Two eccentric sleeves at the ends of a hollow cam shaft have to be turned together, and then locked, from outside a closed box full of oil. Measured from the front sleeve's outer face, the sleeves have 14.1 mm hexagons from 0 to 3 mm and from 210.5 to 213.5 mm; between them the turning shaft leaves an 18 mm bore that may run 0.2 mm off the sleeves' axis, and in front of them is a recess 18 mm wide and 3 mm deep. At the rear a fixed plug, with its inner face at 242.5 mm and its outer at 256.5 mm, has a 12.2 mm hole that must end up oil-tight; friction under the 60 kg shaft takes about 4 N·m to overcome, and 300 rods are used a year.

Both sleeves have the same hexagon, so one length of 14 mm hexagon bar in C45 drives them alike, with no joints between. It is sawn, pointed, threaded and blackened.

Across its corners the bar measures 16.2 mm. In the 18 mm bore that leaves 0.7 mm even with the shaft 0.2 mm off centre, so the rod never touches it. A torque of 4 N·m twists the rod by about 0.14° between the sleeves, which is nothing at so small a throw.

The front end is pointed, as it has to find the far hexagon unseen. It goes 2 mm past the sleeve and stays 1 mm short of the recess's floor.

At 242.5 mm the hexagon stops, and its shoulder meets the plug's inner face. An M12 x 1.5 thread goes on through the hole, where a sealing nut clamps the rod to the plug and closes the gap. Beyond the nut two flats, 8 mm across and 7 mm long, take the spanner.

The model, in CadQuery:

```python
"""Setting rod, along z with its rear end up; the front sleeve's outer face lies at z = -63.5."""

import math
import cadquery as cq

BEARING_32008 = (40, 68, 19)
RELIEF = 3.15
RELIEF_DEPTH = {1.5: 2.3, 2: 3}
PRELOAD_HOLLOW = (40, 29)  # diameter, depth
PRELOAD_Z = (5, 14, 43)
CAM_SLEEVE_FLOOR = 3
SETTING_ROD = 14
CAM_SHAFT_BORE = 18
SETTING_ROD_ROOM = 3
SETTING_THREAD, SETTING_NUT, SETTING_FLATS = (12, 1.5), (19, 11), (8, 7)  # nut: across flats, high; flats: across, long
SHIM = 0.5
CAM_BEARINGS_Y = (-60, 128)
CAM_SLEEVE_Y = CAM_BEARINGS_Y[0] - SHIM - CAM_SLEEVE_FLOOR

PRELOAD_Y = CAM_BEARINGS_Y[1] + BEARING_32008[2] + CAM_SLEEVE_FLOOR
SETTING_ROD_Y = (CAM_SLEEVE_Y - SETTING_ROD_ROOM + 1, PRELOAD_Y + PRELOAD_Z[2] + SETTING_NUT[1] + 1 + SETTING_FLATS[1])


def make_setting_rod():  # turned from outside the closed box to set both sleeves; its nut clamps it to the plug
    (tip, end), (d, pitch), (across, flats), shoulder = SETTING_ROD_Y, SETTING_THREAD, SETTING_FLATS, PRELOAD_Y + PRELOAD_HOLLOW[1]

    # hexagonal rod with a turned lead-in at its tip
    lead_in = (
        cq.Workplane("XY", origin=(0, 0, tip))
        .circle(CAM_SHAFT_BORE / 2)
        .extrude(shoulder - tip)
        .faces("<Z")
        .chamfer(2.5)
    )
    rod = (
        cq.Workplane("XY", origin=(0, 0, tip))
        .polygon(6, SETTING_ROD / math.cos(math.pi / 6))
        .extrude(shoulder - tip)
        .intersect(lead_in)
    )

    # the thread's run-out groove, then the thread
    rod = (
        rod.faces(">Z")
        .workplane(origin=(0, 0, shoulder))
        .circle((d - RELIEF_DEPTH[pitch]) / 2)
        .extrude(RELIEF)
        .faces(">Z")
        .workplane(origin=(0, 0, shoulder + RELIEF))
        .circle(d / 2)
        .extrude(end - shoulder - RELIEF)
        .faces(">Z")
        .chamfer(1)
    )

    # flats at the thread's end
    sides = (
        cq.Workplane("XY", origin=(0, 0, end - flats))
        .pushPoints([(side * (across + d) / 2, 0) for side in (1, -1)])
        .rect(d, 2 * d)
        .extrude(flats)
    )
    return rod.cut(sides)


result = make_setting_rod()
```
